The turning outer half of a gearless hub motor in a robot's drive wheel. Datum: the wheel's axis, with z = 0 in the middle of the tyre and +z toward the outside of the robot.
- Magnet ring, 124 mm outside, bonded in from z = -13 to 11. It clears the fixed stator by only 0.6 mm.
- Bearing 6002 (32 × 9 mm) from z = 8.5 to 17.5; its outer ring turns with the drum.
- Encoder ring, 44 mm outside and 34 inside, glued on facing -z at z = 8.5.
- The stator's coils reach z = 14.5.
- A cover closes the side at z = -23: a 124 mm spigot 3 mm deep, six M4 screws on a 139 mm circle.
- A rubber tyre, 170 mm across and 46 wide, is bonded round the outside.
- Loads: 12 N m, 500 N in bumps, 168 rpm.
- Indoor halls; no dust or splashes may enter from outside.
- 4,000 a year.

A cup with a thin wall, a hub and a flange, made 4,000 times a year, is a die casting. A380 fills the 4 mm floor and the wall, 3.3 mm at its thinnest, well.

The 0.6 mm air gap decides the machining. Mouth, magnet bore and bearing seat are turned in one chucking, so they share one axis. The seat is 31.98 mm, a slight press, because a loose outer ring that turns under its load would creep.

The floor is closed over the bearing, so the outside needs no seal. Its inner face is at z = 18.5, and six low ribs stand 1.5 mm proud of it, still 2.5 mm clear of the coils. The hub inside is 44 mm across, and its end carries the encoder ring.

At the mouth a flange, 150 mm across and 7 mm thick, takes the cover's M4 threads. It leaves 10 mm of rubber over its rim and 19 mm over the drum. The outside tapers slightly toward the floor for the die.

CAD program (FreeCAD, mm):

```python
"""Motor drum."""

import math

import FreeCAD as App
import Part
from FreeCAD import Vector

TYRE_W = 46
DRUM_R, DRUM_BORE, DRUM_FLOOR, DRUM_OUT, DRUM_HUB_R = 66, 124, 18.5, 22.5, 22
MOUTH_Z, FLANGE_R, FLANGE_T, HUB_SCREW_R, HUB_SCREWS = -TYRE_W / 2, 75, 7, 69.5, 6
OUTER_BEARING, OUTER_BEARING_Z = (15, 32, 9, 20.4), 8.5  # 6002-2RS
DRUM_SEAT = OUTER_BEARING[1] - 0.02
STACK = 22
STACK_Z = -12


def turned(profile):
    """A solid turned about z from points of radius and height."""
    points = [Vector(r, 0, z) for r, z in profile]
    face = Part.Face(Part.makePolygon(points + points[:1]))
    return face.revolve(Vector(0, 0, 0), Vector(0, 0, 1), 360)


RIM_ROOT = [(DRUM_R, MOUTH_Z + FLANGE_T + 0.7), (DRUM_R + 0.7, MOUTH_Z + FLANGE_T), (FLANGE_R - 0.3, MOUTH_Z + FLANGE_T)]


def drum_profile():
    """Half the drum's section."""
    bore, seat = DRUM_BORE / 2, DRUM_SEAT / 2
    seat_top, ledge, lead = OUTER_BEARING_Z + OUTER_BEARING[2], STACK_Z + STACK + 1, 0.5
    return [(0, DRUM_OUT), (DRUM_R - 3, DRUM_OUT), (DRUM_R - 1, DRUM_OUT - 2), *RIM_ROOT, (FLANGE_R, MOUTH_Z),
            (bore + lead, MOUTH_Z), (bore, MOUTH_Z + lead), (bore, ledge), (bore - 1.5, ledge), (bore - 1.8, DRUM_FLOOR - 1.5),
            (bore - 3.3, DRUM_FLOOR), (DRUM_HUB_R + 1.5, DRUM_FLOOR), (DRUM_HUB_R + 0.5, DRUM_FLOOR - 1), (DRUM_HUB_R, OUTER_BEARING_Z),
            (seat + lead, OUTER_BEARING_Z), (seat, OUTER_BEARING_Z + lead), (seat, seat_top), (13.5, seat_top), (12, DRUM_FLOOR + 0.5), (0, DRUM_FLOOR + 0.5)]


def drum_ribs():
    middle = (DRUM_HUB_R + DRUM_BORE / 2) / 2
    length, width, depth = DRUM_BORE / 2 - DRUM_HUB_R + 2, 3, 1.5
    sections = []
    for drop in (0, depth):
        inset = drop * math.tan(math.radians(10))
        x, y, z = length / 2 - inset, width / 2 - inset, DRUM_FLOOR - drop
        sections.append(Part.makePolygon([
            Vector(middle - x, -y, z), Vector(middle + x, -y, z),
            Vector(middle + x, y, z), Vector(middle - x, y, z),
            Vector(middle - x, -y, z)]))
    rib = Part.makeLoft(sections, True, True)
    return [rib.rotated(Vector(0, 0, 0), Vector(0, 0, 1), i * 60) for i in range(6)]


drum = turned(drum_profile())
drum = drum.multiFuse(drum_ribs()).removeSplitter()
for i in range(HUB_SCREWS):  # tapped
    angle = 2 * math.pi * i / HUB_SCREWS
    place = Vector(HUB_SCREW_R * math.cos(angle), HUB_SCREW_R * math.sin(angle), MOUTH_Z)
    drum = drum.cut(Part.makeCylinder(4 / 2, FLANGE_T, place))

result = drum
Part.show(result)
```
